Four of these carry the upper deck of a rack-lifting vehicle above its chassis, leaving an open slot through which laser scanners look out.

- Below: the flat top of a steel box tube, 50.8 mm wide, wall 3 mm, corner radius 4.5 mm. The part stands on the tube's centreline.
- Round the foot: a 1.9 mm cover sheet, laid on the tube after welding, with a 52.45 mm hole on the same axis. The weld must stay inside that hole.
- Above: a 6.35 mm deck plate with a 13.5 mm hole on the same axis. Its underside is 38.8 mm above the tube.
- The deck must come off upwards, with M12 screws.
- M12 eye bolts replace those screws when the empty vehicle (343 kg) is hoisted. Two of the four may take it all, 1.7 kN each.
- Compression: 3 kN, with an off-centre load and braking.
- The part must stay out of the scanners' view. Each of the two scanners has a blind quarter, turned into the vehicle, and all four parts stand in it. The edge of the view passes 61 mm from the nearest part's axis.
- 480 a year.

Compression decides little here: 3 kN on a 44 mm round with an M12 hole is about 2 MPa. What matters is the 3 mm wall underneath. The tube's side walls are 44.8 mm apart inside, so a diameter of 44.45 mm brings the weld, and with it the load, almost directly over them instead of denting the middle of the top wall. At this diameter the post also hides nothing from the scanners: its rim stays about 39 mm short of the edge of their view.

The part is turned from S235 bar, which welds readily to the tube. A 3 mm chamfer at the foot makes room for the weld and leaves a 38.5 mm face, inside the tube's 41.8 mm flat. The top has a 1 mm chamfer.

The M12 thread runs right through the 38.8 mm height. It suits the deck screws and the hoisting eyes alike, and there is no blind bottom for the tap to hit.

The part in CadQuery (millimetres):

```python
"""Riser."""

import cadquery as cq

SKIN = 1.9
SHOULDER_Z = 300
FRAME_TOP = SHOULDER_Z - SKIN
RISER_D = 44.45
DECK_Z = 335
BASE_Z = DECK_Z + SKIN

height = BASE_Z - FRAME_TOP
riser = (
    cq.Workplane("XY")
    .circle(RISER_D / 2)
    .extrude(height)
    .faces("<Z")
    .chamfer(3)
    .faces(">Z")
    .chamfer(1)
    .faces(">Z")
    .workplane()
    .hole(2 * 6)
)

result = riser
```
